Eight of these hold a drone's plastic canopy to its deck, so 2,400 are needed a year. Measured from the foot screw's axis on the deck's top, the inside of the canopy's skirt is 12 mm away at 35.9 mm height and leans inward by 3° as it rises, with an M3 screw coming through it there; another M3 comes up through the deck, and a foam gasket 5 mm high begins 10 mm from the axis and must stay free. Canopy and antennas weigh under 1 kg, and a 3 g landing puts about 4 N on each post, in damp air.

The screw in the skirt stands beyond the start of the gasket, so the post has to rise behind the foam and then lean over it. That is a flat profile, which a laser cuts in one pass from 8 mm 6061 plate. A turned post would need a separate arm, and a bent bracket would need nuts.

The foot is 8 × 8 mm. Four newtons at 36 mm give 0.14 N m, or about 2 MPa there, so the threads set the size and not the load. The 8 mm thickness leaves 2.5 mm beside each M3 thread.

The upper face is cut at 3° to lie flat on the skirt, and its thread is square to it. Both threads are blind, 8 mm deep in the foot and 7.5 mm in the face, and are tapped in a jig.

The part in CadQuery (millimetres):

```python
"""Canopy post. Leans over the gasket to the skirt, and takes one canopy screw."""

import math
import cadquery as cq

LOWER_TOP = 557
POST_BACK = 12
POST_W = 8
CANOPY_Z, CANOPY_WALL, CANOPY_DRAFT = 558, 1.7, 3
SKIRT_SCREW_H = 35
PITCH = {2: 0.4, 2.5: 0.45, 3: 0.5, 4: 0.7, 5: 0.8, 6: 1, 8: 1.25, 10: 1.5}
TAP_DRILL = {2: 1.6, 2.5: 2.05, 3: 2.5, 4: 3.3, 5: 4.2, 6: 5, 8: 6.8, 10: 8.5}
UP = (0, 0, 1)


def sin(degrees):
    return math.sin(math.radians(degrees))


def cos(degrees):
    return math.cos(math.radians(degrees))


def tan(degrees):
    return math.tan(math.radians(degrees))


def rod(d, length, at=(0, 0, 0), way=UP):
    """A cylinder that starts at a point and runs one way."""
    return cq.Workplane(cq.Plane(origin=at, normal=way)).circle(d / 2).extrude(length)


def tapped(d, depth, at, way):
    """A blind tapped hole, with the drill's run-out below the thread."""
    return rod(d, depth, at, way).union(rod(TAP_DRILL[d], depth + 3 * PITCH[d], at, way))


POST_FACE = CANOPY_Z + SKIRT_SCREW_H - CANOPY_WALL * tan(CANOPY_DRAFT) - LOWER_TOP

lean = tan(CANOPY_DRAFT)
way = (-cos(CANOPY_DRAFT), 0, -sin(CANOPY_DRAFT))
post = (
    cq.Workplane("XZ", origin=(0, POST_W / 2, 0))
    .polyline([(-4, 0), (4, 0), (4, 20), (POST_BACK + 6 * lean, POST_FACE - 6), (POST_BACK - 5 * lean, POST_FACE + 5), (1, POST_FACE + 5), (-4, 24)])
    .close()
    .extrude(POST_W)
    .edges(cq.selectors.NearestToPointSelector((4, 0, 20)))
    .fillet(6)
    .cut(tapped(3, 8, (0, 0, 0), UP))
    .cut(tapped(3, 7.5, (POST_BACK, 0, POST_FACE), way))
)

result = post
```
